Design the middle gear of a spring-winding train. It sits on the hand crank's shaft, 12.95 across with two flats 9.95 apart, and passes the motor's torque on when nobody cranks. Seen from the crank, it turns anticlockwise.

From its axis: a 17-tooth pinion of module 2 drives it at a centre distance of 34, with up to 15 N m. At 80 it drives a 63-tooth wheel, 10 wide. The room along the shaft is 12.

The wheel lacks four teeth. Once the spring is wound it runs free there; later the spring flings it round, and its first tooth comes back into mesh from behind, at any position of your gear. It must never land tip on tip and jam. Greased, 10,000 cycles, 500 a year.

Centre distances of 34 and 80 at module 2 fix 17 teeth. The gear is 12 wide, 2 more than the wheel. At 15 N m the teeth carry 15 / 0.017 = 880 N, about 150 MPa at the root over the 10 that mesh.

Re-entry is the real problem. An ordinary tip has a land 1.2 wide, on which the wheel's first tooth could butt. So each tip is bevelled on its trailing flank, at 25°, until only about 0.1 of land is left. An arriving tooth slides off and pushes the gear on. The bevel takes only 0.7 off the height at that flank, so the rest of it still takes the motor's drive.

Turned over, the gear fits its flats just as well, but the bevels then lie on the leading flanks and the wheel can jam. So it has a mark in the face away from the crank: a dimple 2 across and 0.5 deep, 10.5 from the axis. The dimple shows the right way round but doesn't bar the wrong one, so look for it once the gear is on its shaft.

The bore is 13 with flats 10 apart, which carries the torque without a key. Teeth are hobbed in 42CrMo4, the tips milled, and the gear nitrided: hard tips against the blows, with little distortion.

CAD program (CadQuery, mm):

```python
"""Hand pinion. Its tips keep a land of only about 0.1, so that the wheel's first tooth can't butt on one as it comes back into mesh.
The crank is on the +z side; seen from there the gear turns anticlockwise, and the bevels lie on the trailing flanks."""

import cadquery as cq
from math import acos, cos, degrees, pi, radians, sin, tan


def polar(origin, radius, angle):
    return (origin[0] + radius * cos(radians(angle)), origin[1] + radius * sin(radians(angle)))


ZERO = (0, 0)
PINION_WIDE = 12
MODULE = 2
PINION_TEETH = 17
TIP_SLOPE = 25
MARK_D, MARK_DEEP, MARK_AT = 2, 0.5, 10.5  # dimple in the face away from the crank; the last is its distance from the axis


def flatted(diameter, flats, length):
    return (
        cq.Workplane("XY")
        .circle(diameter / 2)
        .extrude(length)
        .intersect(cq.Workplane("XY").box(flats, 2 * diameter, length, centered=(True, True, False)))
    )


def gear(teeth):
    """Involute teeth of 20 degrees with 0.1 of backlash; one tooth lies on the x axis."""
    pitch = MODULE * teeth / 2
    base, root, tip = pitch * cos(radians(20)), pitch - 1.25 * MODULE, pitch + MODULE

    def involute(r):
        return tan(acos(base / r)) - acos(base / r)

    def half(r):
        return degrees((pi * MODULE / 2 - 0.1) / (2 * pitch) + involute(pitch) - involute(max(r, base)))

    def at(r, side, tooth):
        return polar(ZERO, r, 360 * tooth / teeth + side * half(r))

    profile = cq.Workplane("XY").moveTo(*at(root, -1, 0))
    for k in range(teeth):
        if k > 0:
            profile = profile.lineTo(*at(root, -1, k))
        profile = (
            profile.lineTo(*at(base, -1, k))
            .threePointArc(at(pitch, -1, k), at(tip, -1, k))
            .threePointArc(at(tip, 0, k), at(tip, 1, k))
            .threePointArc(at(pitch, 1, k), at(base, 1, k))
            .lineTo(*at(root, 1, k))
        )
    return profile.close()


PINION_BORE = (13, 10)


def make_pinion():
    return gear(PINION_TEETH).extrude(PINION_WIDE).cut(flatted(*PINION_BORE, PINION_WIDE))


def tip_slope():
    """Both ends of the line to which the tooth on the x axis is sharpened."""
    edge = (MODULE * (PINION_TEETH / 2 + 1), 0.5)
    return polar(edge, 1, 90 - TIP_SLOPE), polar(edge, -2.2, 90 - TIP_SLOPE)


high, low = tip_slope()
sharpening = cq.Workplane("XY").polyline([high, low, (high[0], low[1])]).close().extrude(PINION_WIDE)

pinion = make_pinion()
for k in range(PINION_TEETH):
    pinion = pinion.cut(sharpening.rotate((0, 0, 0), (0, 0, 1), 360 * k / PINION_TEETH))

# Turned over, the gear would fit as well, but with its bevels on the leading flanks
pinion = pinion.cut(cq.Workplane("XY").center(MARK_AT, 0).circle(MARK_D / 2).extrude(MARK_DEEP))

result = pinion
```
